Three corrugated conduits leave a robot's tool head side by side through a moulded throat. They must not pull out or slip in.
- Conduits: Ø36 outside, Ø33 in the valleys, 38 mm between centres.
- Throat: 114 mm long, 41 wide in the middle and 39.8 at its ends. It is moulded in two halves that close round the conduits, split across its length.
- Along both long walls, ribs 1.8 high leave a groove square to the conduits, 3.2 wide at the throat's ends and 4.4 in the middle.
- Pull: 200 N on one conduit, with constant small movements.
- The conduits are already full of fibres and hoses when the head is closed, so nothing can be threaded over their ends.
- Two of these parts share the job in each head; 600 a year.

Nothing can slip over the conduits' ends, so the hold is split along their centre line. Each plate has three half-round scallops of Ø33 and goes in from one side; two facing plates close three full rings in the valleys. For that the valleys must be more than 3 mm wide, and their width isn't given: measure it on the conduit before any sheet is cut. In narrower ones the scallops' corners stand on the crests, each plate stops 7.2 mm short of the centre line, and the pair grows to 54 mm, too wide for the throat.

The step from 33 to 36 gives a ring of 163 mm², so 200 N presses it with only 1.2 MPa. Acetal carries that easily, and slides on the conduit without wearing it.

At 3 mm thick, the plate has 0.1 mm of play on each side at the ends of its groove and 0.7 mm in the middle. The ribs take the pull, though the middle conduit may first bend the plate by up to 0.6 mm. It measures 19.8 × 113.8, just clear of the throat's narrow ends. Behind each scallop 3.3 mm remains, and 5 mm between them.

The part is flat and symmetrical, so both places take the same piece. It is laser-cut from sheet and needs no screw.

The model, in build123d:

```python
"""Cap clamp."""

import math
from build123d import *

HERE = Location()
CLEAR = {3: 3.4, 4: 4.5, 5: 5.5, 6: 6.6, 8: 9, 10: 11, 12: 13.5, 16: 17.5}
PLAY = 0.1
RIB_DRAFT = math.tan(math.radians(0.6))
MOULD_WALL = 3
SPINE_WIDTH = 120
CONDUIT_ROOT = 33
CONDUIT_PITCH = 38


def polygon(points):
    return Face(Wire.make_polygon([(x, y, 0) for x, y in points]))


def rod(d, z0, z1, at=HERE):
    return at * Pos(0, 0, min(z0, z1)) * Solid.make_cylinder(d / 2, abs(z1 - z0))


def prism(face, z0, z1, at=HERE):
    return at * Pos(0, 0, z0) * Solid.extrude(face, (0, 0, z1 - z0))


def cut(*shapes):
    add(list(shapes), mode=Mode.SUBTRACT)


def plate(outline, thick, *patterns, windows=()):
    """A flat piece with the clearance holes of its screws."""
    extrude(outline, amount=thick, dir=(0, 0, 1))
    cut(*(rod(CLEAR[s.d], 0, thick, Pos(x, y)) for s in patterns for x, y in s.spots), *(prism(w, 0, thick) for w in windows))


def disc(d, x=0, y=0):
    return Pos(x, y) * Face(Wire.make_circle(d / 2))


THROAT_WIDTH = 41
CAP_CLAMP_THICK = 3

half, width = SPINE_WIDTH / 2 - MOULD_WALL - PLAY, THROAT_WIDTH / 2 - RIB_DRAFT * SPINE_WIDTH / 2 - PLAY
with BuildPart() as clamp:
    plate(polygon([(0, -half), (width, -half), (width, half), (0, half)]), CAP_CLAMP_THICK, windows=[disc(CONDUIT_ROOT, 0, side * CONDUIT_PITCH) for side in (-1, 0, 1)])

result = clamp.part
```
